A motor in a handheld tool is cooled by a fan at its front end. The air comes forward past the windings, enters the fan near its axis and leaves sideways through two vents. Design the piece that sends it into the fan instead of round it. It should also keep a flat spatula from sliding in through a vent.

Distances run forward from the front wall of a groove in the body:
- Groove: 42.2 mm across, 40.8 mm over two flats that face the vents, 1.4 mm wide. Both body halves close round it. Its side walls reach in to 39 mm across, but are cut away for 24 mm at each vent.
- Fan: 35 mm across; blades begin 1.0 mm forward, and a 10.4 mm hub 0.4 mm forward.
- Windings: 34 mm across, ending 2.6 mm behind.
- Vents: 22 mm wide, from 1.15 to 4.65 mm forward.

The motor's armature, 22.8 mm across, stays behind it. 5,000 tools a year, one each.

Without a wall here the fan would draw its own exhaust back in. The guide is a plate 1.2 mm thick and 42 mm across, with a 27 mm hole that feeds the fan's eye. Two flats, 40.6 mm apart, key it in the groove, so it needs no fastener and cannot turn.

Eight thin vanes stand forward from the plate, four across each vent. They are 0.75 mm thick and 4.4 mm long, and leave gaps of about 5 mm in the 22 mm opening. A wider spatula is stopped, and little area is lost. The vanes stay about 1 mm outside the fan's rim.

The piece sits beside hot windings, so it is flame-retardant nylon. Plate and vanes all draw along the axis. The vanes taper by 0.5° for release, and a simple two-part mould is enough.

The model, in build123d:

```python
"""Air guide. x runs backward along the motor's axis, from the tool's nose: the groove's front wall is at x = 42.4,
and the vanes point forward, to -x. The vents face +z and -z."""

from build123d import *

TALL = 30
BARS, BAR_T, BAR_H, BAR_L = [(3, 19.3), (9, 17.3)], 0.75, 1.7, 4.4  # y, z of the air guide's vanes, which stand in the vent
FIELD_X = 51
FIELD_D = 42
FAN_X = 33.5
BAFFLE_X = 42.5
BAFFLE_D = 27
BAFFLE_T = 1.2
BAFFLE_FLAT = 40.6


def prism(outline, z=0, top=TALL, taper=0):
    face = outline.face().moved(Pos(0, 0, z))
    return Solid.extrude_taper(face, (0, 0, top - z), taper) if taper else Solid.extrude(face, (0, 0, top - z))


def block(x, y, length, width, z=0, top=TALL, taper=0):
    return prism(Face.make_rect(length, width).moved(Pos(x, y)), z, top, taper)


def rod(d, x0, x1):
    return Solid.make_cylinder(d / 2, x1 - x0, Plane.YZ.offset(x0))


def mirrored(half):
    return half + [(-y, z) for y, z in half[::-1] if y]


def baffle_outline(grow):
    """The air guide's rim; its flats key it in the housing's groove."""
    return rod(FIELD_D + 2 * grow, BAFFLE_X - grow, BAFFLE_X + BAFFLE_T + grow) & block(BAFFLE_X, 0, 99, 99, -BAFFLE_FLAT / 2 - grow, BAFFLE_FLAT / 2 + grow)


with BuildPart() as guide:
    add(baffle_outline(0) - rod(BAFFLE_D, FAN_X, FIELD_X))
    with BuildSketch(Plane.ZY.offset(-BAFFLE_X)):
        with Locations(*[(side * z, y) for y, z in mirrored(BARS) for side in (1, -1)]):
            Rectangle(BAR_H, BAR_T)
    extrude(amount=BAR_L, taper=0.5)

result = guide.part
```
